- Rear part of a split rain lid, covering the half-round back of an outdoor motor box.
- All sizes from the axis of the 120 mm tube that passes through the lid.
- Box wall beneath: outer radius 124 mm. Foam under the lid seals on its edge, round the tube and along the joint between the two lid parts.
- A rolled steel strip, 2.5 mm thick with 129 mm outer radius, is welded underneath as the hanging rim.
- The front part of the lid ends 0.25 mm beyond the axis plane, on its own side.
- A split collar on top covers the gap round the tube, all but 0.3 mm; four M4 screws on 150 mm, at 20°, 65°, 115° and 160° from the joint, must hold without leaking.
- One latch pulls on the rim at the back.
- Rain and water jets. 72 a year.

A rim can't simply be folded along a curve, so this piece stays flat and the rolled strip is welded under it. That leaves a half ring, laser cut from 2.5 mm DC01 and painted after welding.

The outer radius is 129 mm, flush with the strip, and stands 5 mm outside the box wall. The inner radius is 61.5 mm, which clears the tube by 1.5 mm; the collar covers that gap down to 0.3 mm, and the foam, which grips the tube, seals it. The straight edge stops 0.25 mm from the axis plane, so the two lid parts meet with 0.5 mm between them and paint or a slightly wide cut doesn't hold them apart.

Four 5.4 mm holes take M4 clinch nuts with closed ends. The collar can then be screwed down from above, and no screw hole leads into the box.

The model, in CadQuery:

```python
"""Nose lid."""

import math
import cadquery as cq


def sin(angle):
    return math.sin(math.radians(angle))


def cos(angle):
    return math.cos(math.radians(angle))


def on_circle(d, angles, centre=(0, 0)):
    return [(centre[0] + d / 2 * cos(a), centre[1] + d / 2 * sin(a)) for a in angles]


TUBE_D = 120
SHEET = 2.5
CLINCH_HOLE = 5.4
LID_R = 129
LID_SPLIT = 0.25
LID_HOLE = TUBE_D + 3
COLLAR_SCREWS = on_circle(150, (20, 65, 115, 160))

half = (
    cq.Workplane("XY", origin=(0, LID_SPLIT, 0))
    .box(2 * LID_R + 2, LID_R + 1, SHEET, centered=(True, False, False))
)

lid = (
    cq.Workplane("XY")
    .circle(LID_R)
    .circle(LID_HOLE / 2)
    .extrude(SHEET)
    .intersect(half)
    .faces(">Z")
    .workplane(origin=(0, 0, SHEET))
    .pushPoints(COLLAR_SCREWS)
    .hole(CLINCH_HOLE)
)

result = lid
```
